A camera's pan motor sits in a cage of two flat round plates with three ears. The plates' inner faces must stand 25 mm apart and parallel, because the motor is on one plate and its support bearing on the other. Design the piece that holds them apart at the ears; each cage has six.

At every position both plates have a pair of 3.4 mm clearance holes, 26 mm apart across the ear. M3 × 8 screws come through the 2 mm plates from outside. The ear is 34 mm wide, and neighbouring positions lie at least 20 mm apart along it. The whole cage carries about 50 N at 2 g. It hangs in full view, and every gram counts in flight. 1,200 a year.

Parallel plates matter more here than strength. Even if one spacer took all 50 N, its two legs would see less than 1 MPa. I mill it from 6061-T6, so that both end faces come out flat and 25 mm apart.

The block is 32 mm wide, just inside the ear, and 6 mm thick, which leaves 1.5 mm of metal on each side of an M3 thread. Two 2.5 mm holes, 26 mm apart, run right through and are threaded 8 mm deep from each end. The screws reach in 6 mm, so they never bottom.

A 20 mm bore through the middle takes out metal that does no work. It leaves 2.5 mm above and below, and 1.75 mm beside the screw holes at its widest point. The threads end before that point, where the web is thicker.

The model, in CadQuery:

```python
"""Cage spacer, drawn lying down: the plates bear on its ends along y, and the bore runs along z."""

import cadquery as cq

M3_PILOT = 2.5
M3_DEPTH = 8  # of the thread at each end
CLAMP_PITCH = 26  # between the two screws
CLAMP_H = 25  # between the two plates
CLAMP_T = 6
CLAMP_W = CLAMP_PITCH + CLAMP_T
CLAMP_SCREWS = (-CLAMP_PITCH / 2, CLAMP_PITCH / 2)
ARM_D = 20
bore = ARM_D

screws = [(x, 0) for x in CLAMP_SCREWS]

block = (
    cq.Workplane("XY")
    .box(CLAMP_W, CLAMP_H, CLAMP_T)
    .edges("|Z")
    .fillet(1)
    .faces(">Z")
    .workplane()
    .hole(bore)
    .faces(">Y")
    .workplane(origin=(0, 0, 0))
    .pushPoints(screws)
    .hole(M3_PILOT)
)
for end in (">Y", "<Y"):
    block = (
        block.faces(end)
        .workplane(origin=(0, 0, 0))
        .pushPoints(screws)
        .circle(1.5)
        .cutBlind(-M3_DEPTH)
    )

result = block
```
